- Lid over the cable side of a robot's wrist.
- Datum: the wrist's tilting axis at (0, 0), level 0 on the machined cheek that the lid closes.
- Cheek outline: a band round two circles, radius 114 at (5, 0) and radius 127 at (−218, 0).
- M6 threads in the cheek at (79, ±74), (−108, ±111), (−222, ±118) and (−336, 0).
- A flat gasket between, 0.4 mm when squeezed.
- A hub Ø110 at (0, 0) stands 2 mm above the cheek and turns ±120°.
- A 9 mm cable crosses to the hub with its middle at level 14, and twists there.
- Hosed daily, splashed with slurry, knocked by stone chips.
- It hangs at the end of a long arm, so weight matters. Annual quantity 30.

The lid needs depth for a moving cable and a stiff rim for the gasket. A sheet lid this shape would need a drawing tool, which 30 a year do not pay for. It is sand cast in A356, little more than a third of iron's weight.

The outline follows the cheek. The top wall is 5 mm and the side wall 6 mm. The inside is 24 mm above the cheek and 27 mm over the hub, where the cable's top at 18.5 mm keeps 8.5 mm to move.

At each screw the cavity leaves a 36 mm column. A 25 mm counterbore sinks the head to 8 mm above the cheek, so the screws are short and chips pass over them. The only machined places are the gasket face, these seats and the 6.6 mm holes through them. Edges are rounded by 24 mm outside, which sheds slurry.

The model, in build123d:

```python
"""Cable cover, in the wrist's frame: the brief's places are (x, z), its level 0 is y = 138, and the lid rises toward +y."""

import math
from collections import namedtuple
from functools import cache
from build123d import *

def polar(r, angle, centre=(0, 0)):
    return centre[0] + r * math.cos(math.radians(angle)), centre[1] + r * math.sin(math.radians(angle))


def box(u0, u1, v0, v1, radius=0):
    return [(u0, v0, radius), (u1, v0, radius), (u1, v1, radius), (u0, v1, radius)]


def heading(a, b):
    return math.degrees(math.atan2(b[1] - a[1], b[0] - a[0]))


def wrap(circles, grow=0):
    """The outline of a band laid counter-clockwise round circles (u, v, r)."""
    leave = [heading(a, b) - math.degrees(math.acos((a[2] - b[2]) / math.dist(a[:2], b[:2]))) for a, b in zip(circles, circles[1:] + circles[:1])]
    corners = []
    for k, (u, v, r) in enumerate(circles):
        swing = (leave[k] - leave[k - 1]) % 360
        parts = 1 + int(swing / 130)
        step = swing / parts
        corners += [(*polar((r + grow) / math.cos(math.radians(step / 2)), leave[k - 1] + step * (i + 0.5), (u, v)), r + grow) for i in range(parts)]
    return corners


STOCK = 3  # on cast faces that are machined
PITCH = {3: 0.5, 4: 0.7, 5: 0.8, 6: 1, 8: 1.25, 10: 1.5, 12: 1.75, 16: 2, 20: 2.5, 24: 3}
CLEAR = {3: 3.4, 4: 4.5, 5: 5.5, 6: 6.6, 8: 9, 10: 11, 12: 13, 16: 17, 20: 22, 24: 26}
GASKET_GAP = 0.4
LEFT_FACE = 138
LEFT_CHEEK = [(5, 0, 114), (-218, 0, 127)]
LEFT_SCREWS = [(x, s * z) for x, z in ((79, 74), (-108, 111), (-222, 118)) for s in (1, -1)] + [(-336, 0)]
CABLE_COVER_FACE = LEFT_FACE + GASKET_GAP
CABLE_COVER_TOP = 170
UNIT = {"X": Vector(1, 0, 0), "Y": Vector(0, 1, 0), "Z": Vector(0, 0, 1)}
CUT, MIDDLE = Mode.SUBTRACT, ((0, 0),)


def point(axis, level, spot=(0, 0)):
    u, v = spot[:2]
    return Vector({"X": (level, u, v), "Y": (u, level, v), "Z": (u, v, level)}[axis])


def strokes(corners):
    """A closed outline as lines (from, to) and arcs (from, through, to)."""
    turns = []
    for before, corner, after in zip(corners[-1:] + corners[:-1], corners, corners[1:] + corners[:1]):
        here, size = Vector(*corner[:2]), corner[2] if len(corner) > 2 else 0
        back, on = (Vector(*before[:2]) - here).normalized(), (Vector(*after[:2]) - here).normalized()
        half = math.radians(back.get_angle(on)) / 2
        reach = size / math.tan(half) if size > 0 else -size
        crown = [here + (back + on).normalized() * (size / math.sin(half) - size)] if size > 0 else []
        turns.append([(p.X, p.Y) for p in ([here + back * reach, *crown, here + on * reach] if size else [here])])
    out = []
    for turn_, following in zip(turns, turns[1:] + turns[:1]):
        out += [turn_] * (len(turn_) > 1) + [[turn_[-1], following[0]]] * (math.dist(turn_[-1], following[0]) > 1e-5)
    return out


def face_of(corners, lay):
    return Face(Wire([(Edge.make_line if len(s) == 2 else Edge.make_three_point_arc)(*map(lay, s)) for s in strokes(corners)]))


def sketch(axis, level, corners):
    return face_of(corners, lambda spot: point(axis, level, spot))


def pad(axis, start, end, corners, edge=0, first_edge=0, mode=Mode.ADD):
    """Extrudes an outline from start to end, and rounds its rim at the end (edge) and at the start (first_edge)."""
    with BuildPart() as block:
        extrude(sketch(axis, start, corners), abs(end - start), dir=UNIT[axis] * math.copysign(1, end - start))
        for level, radius in ((end, edge), (start, first_edge)):
            if radius:
                fillet(block.faces().sort_by(getattr(Axis, axis))[-(level == max(start, end))].edges(), radius)
    add(block.part, mode=mode)


def revolved(axis, profile, spots):
    with BuildPart() as body:
        revolve(face_of(profile, lambda p: point(axis, p[1], polar(p[0], 263))), getattr(Axis, axis))
    return [Pos(point(axis, 0, spot)) * body.part.solid() for spot in spots]


def turn(axis, profile, spots=MIDDLE, mode=Mode.ADD):
    """Revolves a profile of (radius, level) about the axis through each spot."""
    add(revolved(axis, profile, spots), mode=mode)


def boss(axis, start, end, d, spots=MIDDLE, edge=0, bore=0, flare=0, mode=Mode.ADD):
    turn(axis, [(bore / 2, start), (d / 2 + flare, start), (d / 2, end, edge), (bore / 2, end)], spots, mode)


Flat = namedtuple("Flat", "axis start end corners tilt", defaults=[0])
Bore = namedtuple("Bore", "axis start end d spots cored lead island tilt ramp", defaults=[MIDDLE, 0, 0, 0, 0, 45])
Drilled = namedtuple("Drilled", "axis start end d spots reamed through tilt", defaults=[MIDDLE, False, True, 0])
Tapped = namedtuple("Tapped", "axis start end d spots through pitch tilt", defaults=[MIDDLE, False, 0, 0])


def pitch_of(hole):
    return hole.pitch or PITCH[hole.d]


def tap_drill(hole):
    return round(hole.d - pitch_of(hole) + 0.001, 1)


def drilled_end(hole):
    return hole.end + (0 if hole.through else math.copysign(2.5 * pitch_of(hole), hole.end - hole.start))


def machine(cuts):
    """Takes the listed faces, seats and holes out of the piece that is being built."""
    chips = []
    for cut in cuts:
        inward, lean = math.copysign(1, cut.end - cut.start), Rot(0, cut.tilt, 0)
        if isinstance(cut, Flat):
            chips.append(lean * Solid.extrude(sketch(cut.axis, cut.start, cut.corners), UNIT[cut.axis] * (cut.end - cut.start)))
            continue
        r = cut.d / 2
        if isinstance(cut, Bore):
            mouth = [(r + cut.lead, cut.start), (r, cut.start + inward * cut.lead / math.tan(math.radians(cut.ramp)))] if cut.lead else [(r, cut.start)]
            profile = [(cut.island / 2, cut.start), *mouth, (r, cut.end), (cut.island / 2, cut.end)]
        elif isinstance(cut, Tapped) and not cut.through:
            profile = [(0, cut.start), (r, cut.start), (r, cut.end), (tap_drill(cut) / 2, cut.end), (tap_drill(cut) / 2, drilled_end(cut)), (0, drilled_end(cut))]
        else:
            profile = box(0, r, cut.start, cut.end)
        chips += [lean * hole for hole in revolved(cut.axis, profile, cut.spots)]
    if chips:
        add(chips, mode=CUT)


@cache
def cable_cover_skin():
    with BuildPart() as p:
        pad("Y", CABLE_COVER_FACE - STOCK, CABLE_COVER_TOP - 3, wrap(LEFT_CHEEK), edge=24)
        boss("Y", CABLE_COVER_TOP - 4, CABLE_COVER_TOP, 140, flare=12)
    return p.part


@cache
def cable_cover_room():
    with BuildPart() as p:
        pad("Y", 110, CABLE_COVER_TOP - 8, wrap(LEFT_CHEEK, -6), edge=18)
        boss("Y", CABLE_COVER_TOP - 9, CABLE_COVER_TOP - 5, 138, flare=12)
        boss("Y", 100, 180, 36, LEFT_SCREWS, mode=CUT)
    return p.part


CABLE_COVER_CUTS = [Flat("Y", CABLE_COVER_FACE - STOCK, CABLE_COVER_FACE, wrap(LEFT_CHEEK, 15)), Bore("Y", CABLE_COVER_TOP - 3, LEFT_FACE + 8, 25, LEFT_SCREWS), Drilled("Y", LEFT_FACE + 8, LEFT_FACE, CLEAR[6], LEFT_SCREWS)]

with BuildPart() as p:
    add(cable_cover_skin())
    add(cable_cover_room(), mode=CUT)
    machine(CABLE_COVER_CUTS)

result = p.part
```
